This is the upright on which a prosthetic thumb swings by hand through 95°. Heights run along the swing axis from the palm platform's face.

- Below: a bush of 6 mm bore from -2.7 to +0.4, and a fibre washer, 8 x 11.5 x 1 mm, on the face. An M4 screw from below pulls the carrier onto the washer with 420 N, through springs.
- A 2.5 mm stop pin stands 2.8 high at 7.2 mm radius, 145° to 240° counterclockwise from the thumb, seen from above.
- Above: the thumb's base, 9.2 mm wide, seats at height 30. An M3 stud with a 3.5 mm pilot clamps it and forms the upper pivot.
- Round it: a cover with a 13.2 mm bore from 3.5 to 11.5, held by an M3 screw at height 7, 105° counterclockwise from the thumb.
- The thumb's housing passes 5 mm from the axis between heights 18 and 34, on the thumb's side.

A pinch puts 10.8 N on the thumb, up to 91 mm from the axis. Quantity: 25 a year.

Nearly everything here lies on one axis, so the piece is turned from both ends, and only the slot, flat and notch are milled. The hole for the cover's screw is drilled and tapped from the side. The pinch bends the piece with 10.8 N x 91 mm = 0.98 N m. The post may be no thicker than the passing housing allows, so it is 9 mm. That gives 980 / (π x 9³ / 32) = 14 MPa, far below what 7075 aluminium takes.

A 5.96 mm spigot runs in the lower bush. The 17 mm foot above it presses on the fibre washer. A notch in the foot meets the stop pin at both ends of the swing. It starts at 5.8 mm radius, just outside the washer, so the friction face stays whole.

The 13 mm hub carries the cover. At the top the diameter returns to 13 mm for a slot, 9.25 mm wide and 2 mm deep, which keeps the thumb's base from turning. A flat 4.5 mm from the axis lets the housing pass there. The stud's thread starts with a 3.5 mm counterbore that centres it.

The model, in CadQuery:

```python
"""Thumb carrier. x runs up the swing axis, with the palm platform's face at x = 16; the thumb points to -z."""

import math
import cadquery as cq

THUMB_X = 46
SWING_RANGE = (-10, 85)
RUN = 0.04
BASE_HOLE = 3.5
BASE_W = 9.2
PLATFORM_X = 8
PLATFORM_T = 8
PALM_X = PLATFORM_X + PLATFORM_T
TAPPED = {2: 5.1, 2.5: 5.4, 3: 7, 4: 6.9}  # depths of blind holes, by thread
SPIGOT_D = 6
SPIGOT_FROM = 14
FIBRE = (8, 11.5, 1)
CARRIER_X, CARRIER_FOOT, FOOT_T, HUB_D, HUB_END, POST_D, CARRIER_HEAD, CARRIER_TOP = PALM_X + FIBRE[2], 17, 2.5, 13, 27, 9, THUMB_X - 4, THUMB_X + 2
STOP_D = 2.5
STOP_ANGLE = 140
NOTCH_R = 5.8
NOTCH_DEEP = 2.8
STUD_PILOT = 2
SHROUD_SCREW_X = 23
SHROUD_SCREW_ANGLE = 15


def polar(r, angle):
    return r * math.cos(math.radians(angle)), r * math.sin(math.radians(angle))


def across(x):
    """The plane of a section, y and z; it faces +x."""
    return cq.Workplane("YZ", origin=(x, 0, 0))


def radial(x, angle, r):
    """A place at r from the x axis, turned from +y toward +z, with its z pointing outward."""
    return cq.Workplane(cq.Plane((x, *polar(r, angle)), (1, 0, 0), (0, *polar(1, angle))))


def carrier_profile():
    """Along the swing axis: x and radius."""
    spigot, foot, hub, post = (SPIGOT_D - RUN) / 2, CARRIER_FOOT / 2, HUB_D / 2, POST_D / 2
    return [(SPIGOT_FROM, spigot - 0.3), (SPIGOT_FROM + 0.3, spigot), (CARRIER_X, spigot), (CARRIER_X, foot), (CARRIER_X + FOOT_T, foot), (CARRIER_X + FOOT_T, hub), (HUB_END, hub),
            (HUB_END + 4, post), (CARRIER_HEAD - 4, post), (CARRIER_HEAD, hub), (CARRIER_TOP, hub)]


def at(angle, out, aside):
    c, s = polar(1, angle)
    return out * c - aside * s, out * s + aside * c


profile, first, last = carrier_profile(), STOP_ANGLE - SWING_RANGE[1], STOP_ANGLE - SWING_RANGE[0]

# its ends meet the stop pin
notch = (
    across(CARRIER_X)
    .polyline([at(first, 3, -STOP_D / 2), at(first, 20, -STOP_D / 2), at(last, 20, STOP_D / 2), at(last, 3, STOP_D / 2)])
    .close()
    .extrude(NOTCH_DEEP)
    .cut(across(CARRIER_X).circle(NOTCH_R).extrude(NOTCH_DEEP))
    .edges("|X")
    .filter(lambda e: math.hypot(e.Center().y, e.Center().z) < NOTCH_R + 0.1)
    .fillet(1.1)
)

# the slot for the thumb's base
slot = across(THUMB_X).rect(BASE_W + 0.05, 20).extrude(5)

# clears the thumb's housing
clearance = (
    across(CARRIER_HEAD - 4)
    .moveTo(0, -(10 + POST_D / 2) / 2)
    .rect(20, 10 - POST_D / 2)
    .extrude(15)
)

carrier = (
    cq.Workplane("XY")
    .polyline([(SPIGOT_FROM, 0), *profile, (CARRIER_TOP, 0)])
    .close()
    .revolve(360, (0, 0, 0), (1, 0, 0))
    .cut(notch)
    .cut(slot)
    .cut(clearance)
    .copyWorkplane(across(THUMB_X))
    .cboreHole(3, BASE_HOLE, STUD_PILOT, STUD_PILOT + TAPPED[3])
    .copyWorkplane(cq.Workplane("ZY", origin=(SPIGOT_FROM, 0, 0)))
    .hole(4, TAPPED[4])
    .copyWorkplane(radial(SHROUD_SCREW_X, SHROUD_SCREW_ANGLE, HUB_D / 2))
    .hole(3, TAPPED[3])
)

result = carrier
```
